- Each tooth of a servo motor's stator carries its own coil. This part keeps the coil off one end of the steel and stops its turns from sliding off.
- Heights are from the tooth's end face, radii from the motor's axis.
- Tooth: 3.8 mm wide between a shoe (radius 15.5 to 16.1) and a yoke (from 26.6). The slot walls have a 0.2 insulating coat.
- Coil: flat wire, 1.04 x 0.53, in seven layers; 4.1 high near the yoke and 2.2 near the shoe. Its two ends rise 2.2 either side of the tooth's centre, at radius 16.3 to 17.3.
- A connection board with a 24 bore needs support at height 5.1, near the shoe. At the tooth's other end the flange is 5.4 away.
- The rotor runs inside radius 15.5.
- 200 V winding, soldered and then potted in epoxy; the frame reaches 105 °C.
- 24 per motor: 480,000 a year.

At 480,000 a year this is an injection moulding. PPS with 40 % glass stays stiff beside a hot winding and withstands soldering close by. Saddle and walls are about 0.8, so they fill and cool evenly. The mould parts at the face that lies on the tooth, and the walls taper by 0.5°.

- **Saddle:** 4.2 wide, flush with the coated tooth. Its edges have a 0.8 radius, because a sharp edge would cut the wire's enamel.
- **Outer wall:** 5.1 high. The coil there reaches 0.8 + 4.1 = 4.9.
- **Inner wall:** 3.3 high, over a coil that reaches 3.0. Its inner face follows the 15.5 radius, so it stays out of the rotor's way.
- **Post:** 2 wide in the middle of the inner wall, rising to 5.1 to carry the board. The wall beside it stops 1.8 lower, which lets resin in round the coil's ends.
- **Overlap:** both walls reach 0.2 past the steel's edge into the slot, over the end of its coat. The inner wall covers it right across the shoe. The outer wall is 8 wide and covers it only to 4 either side of the tooth's centre; the coil reaches 6.2, and between the two the potting must fill in over the coat's open end.

The part in FreeCAD (millimetres):

```python
"""Tooth insulator."""

import math
import FreeCAD as App
import Part
from FreeCAD import Vector

SQUARE = 60
HALF = SQUARE / 2
PLASTIC_DRAFT = 0.5
STATOR_BORE = 31
TEETH = 12
TOOTH_W = 3.8
SHOE_R = STATOR_BORE / 2 + 0.6
YOKE_R = 26.6
SLOT_MOUTH = 3.4
SLOT_COAT, SADDLE_H, RIM_H, RIM_W, RIM_T = 0.2, 0.8, 5.1, 8, 0.8  # the walls reach over the ends of the slots' epoxy coat, at the yoke only for the width RIM_W
INNER_RIM_H, BOARD_REST_W = 3.3, 2  # the inner wall is lower, but for a post that carries the connection board
COIL_IN = SHOE_R + SLOT_COAT
COIL_OUT = YOKE_R - SLOT_COAT
EYE_W = TOOTH_W + 2 * SLOT_COAT
RESIN_D = 2 * (COIL_OUT + RIM_T)
LEAN = RIM_H * math.tan(math.radians(PLASTIC_DRAFT))  # how far a wall leans in over the full height


def wedge(inner, outer, gap=0, count=TEETH):
    """The corners of one share of a many-sided ring, less a gap to its neighbours."""
    side = [(r, r * math.tan(math.pi / count) - gap / 2) for r in (inner, outer)]
    return [*[(r, -w) for r, w in side], *side[::-1]]


def polygon(corners, z):
    points = [Vector(x, y, z) for x, y in corners]
    return Part.makePolygon(points + points[:1])


def drafted_bar(width):
    """A bar along x, with sides that lean inward."""
    low, high = width / 2, width / 2 - LEAN
    profile = Part.makePolygon([
        Vector(0, -low, 0),
        Vector(0, low, 0),
        Vector(0, high, RIM_H),
        Vector(0, -high, RIM_H),
        Vector(0, -low, 0),
    ])
    return Part.Face(profile).extrude(Vector(HALF, 0, 0))


def shoe(back_r):
    """The tooth's shoe at the full rim height, with walls that lean inward."""
    inner = STATOR_BORE / 2 - 1
    top_gap = SLOT_MOUTH + 2 * LEAN / math.cos(math.pi / TEETH)
    bottom = polygon(wedge(inner, back_r, SLOT_MOUTH), 0)
    top = polygon(wedge(inner, back_r - LEAN, top_gap), RIM_H)
    block = Part.makeLoft([bottom, top], True, True)
    return block.cut(Part.makeCone(STATOR_BORE / 2, STATOR_BORE / 2 + LEAN, RIM_H))


def saddle():
    """The rounded cover on the end of the tooth."""
    w = EYE_W / 2
    flat = w - SADDLE_H
    mid = SADDLE_H * math.sqrt(0.5)
    a, b = Vector(SHOE_R, -w, 0), Vector(SHOE_R, -flat, SADDLE_H)
    c, d = Vector(SHOE_R, flat, SADDLE_H), Vector(SHOE_R, w, 0)
    profile = Part.Wire([
        Part.Arc(a, Vector(SHOE_R, -flat - mid, mid), b).toShape(),
        Part.LineSegment(b, c).toShape(),
        Part.Arc(c, Vector(SHOE_R, flat + mid, mid), d).toShape(),
        Part.LineSegment(d, a).toShape(),
    ])
    return Part.Face(profile).extrude(Vector(YOKE_R - SHOE_R, 0, 0))


# outer wall
rim = Part.makeCone(RESIN_D / 2, RESIN_D / 2 - LEAN, RIM_H)
rim = rim.cut(Part.makeCone(COIL_OUT, COIL_OUT + LEAN, RIM_H))
rim = rim.common(drafted_bar(RIM_W))

# inner wall with the board rest
low_wall = Part.makeBox(HALF, RIM_W, INNER_RIM_H, Vector(0, -RIM_W / 2, 0))
inner_wall = shoe(COIL_IN).common(low_wall.fuse(drafted_bar(BOARD_REST_W)))

insulator = rim.multiFuse([inner_wall, saddle()]).removeSplitter()

result = insulator
Part.show(result)
```
